Motor drivers on a circuit board inside a sealed mower housing must lose their heat to the outside air through the housing's deck.

The datum is the centre of a window in the deck, on its upper face.

- The window is 36 × 34 mm, in an ABS deck 3 mm thick.
- Two 3.5 mm thread-forming screws enter the deck from above, 26 mm to each side along the window's 36 mm direction.
- A foam gasket lies round the window: 43 × 41 mm outside, 2 mm thick, to be squeezed to 1.35 mm.
- The board's underside is 12 mm above the deck. A 34 × 26 × 1 mm thermal pad, squeezed to 0.8 mm, fills the last gap; its centre is 3 mm off the datum across the window.
- Heat: about 2 W steady, 5 W for five minutes on a climb.
- The outside is hosed and meets wet grass.
- Below the deck, 40 mm are free for fins.
- 60,000 a year are needed.

Heat has to pass from a pad above the deck to fins below it in one piece of metal, so I die cast it in A380 and tumble it.

A 64 × 46 × 4 mm flange sits on the deck. A recess 1.35 mm deep in its underside sets the gasket's squeeze, whatever the screw torque. A 38 × 36 mm pedestal rises to 11.2 mm, which leaves 0.8 mm for the thermal pad. It is hollow from below, to keep the casting's walls even.

Four fins at 7 mm pitch pass through the window and end 30 mm below the deck's upper face. They taper at 1.5° to release from the die, and the wide gaps shed grass. Their tips are 1.1 mm thick; a taper of 2° would leave only 0.5 mm. At the root the fins are 33 mm long, so that they run into the hollow's end walls. At 32 mm their ends would leave a slit against those walls, 0.2 mm wide at its mouth and 2.4 mm deep, and so thin a blade of steel would not last in the die.

The part weighs about 60 g and stores about 60 J/K, so 5 W for 300 s warms it by at most 25 K. The fins offer about 75 cm². At 10 W/m²K, 2 W steady means 2 W / (10 W/m²K × 0.0075 m²) = 27 K above still air, to be tested. A climb on top of that adds up to (5 − 2) W × 300 s / 60 J/K = 15 K: 42 K in all, or 77 °C on a 35 °C day. The ABS deck under the flange softens from about 90 °C, which leaves 13 K to spare. Fins that end 18 mm below the deck's upper face would miss the five-minute climb on such a day: with about 45 cm² and 50 J/K, the part would reach 45 K + 18 K = 63 K above the air, or 98 °C. In case the test shows poorer cooling, I have asked the board's designer for a thermistor beside the drivers, and for a controller that eases off the motors when it reads 85 °C.

The model, in CadQuery:

```python
"""Heat sink."""

import math
import cadquery as cq

BOX_WALL = 3  # thickness of the deck
BIG, MID, SMALL = 4.2, 3.5, 2.9  # thread-forming screws
CLEAR = {BIG: 4.6, MID: 3.9, SMALL: 3.3}
DECK_Z = 162
SINK = (64, 46)
SINK_SCREW = 26
BOARD_AT = (-23, 0, 177)
GASKET_GAP = 1.35


def slope(degrees):
    return math.tan(math.radians(degrees))


def block(size, r, z0, z1, draft):
    """A drafted prism with round corners that narrows from z0 to z1."""
    profile = cq.Sketch().rect(*size).vertices().fillet(r)
    return cq.Workplane("XY", origin=(0, 0, z0)).placeSketch(profile).extrude(z1 - z0, taper=draft)


DECK_TOP = DECK_Z + BOX_WALL
SINK_WINDOW = (36, 34)
SINK_GASKET = (SINK_WINDOW[0] + 7, SINK_WINDOW[1] + 7)
SINK_TOP = BOARD_AT[2] - DECK_TOP - 0.8  # a thermal pad fills the rest

sink = (
    block(SINK, 6, 0, 4, 2)
    .union(block((38, 36), 5, 3, SINK_TOP, 3))
    .cut(block((SINK_GASKET[0] + 2 * 0.8, SINK_GASKET[1] + 2 * 0.8), 6 + 0.8, -1, GASKET_GAP, 3))
    .cut(block((32, 30), 3, 1, SINK_TOP - 3, 3))
)

# fins, which run into the hollow's end walls
fins = (
    cq.Workplane("XY", origin=(0, 0, SINK_TOP - 2))
    .rarray(1, 7, 1, 4)
    .rect(33, 3.2)
    .extrude(-30 - (SINK_TOP - 2), taper=1.5)
)

screw_holes = (
    cq.Workplane("XY", origin=(0, 0, -1))
    .pushPoints([(-SINK_SCREW, 0), (SINK_SCREW, 0)])
    .circle(CLEAR[MID] / 2 + 6 * slope(2))
    .extrude(6, taper=2)
)

result = sink.union(fins).cut(screw_holes)
```
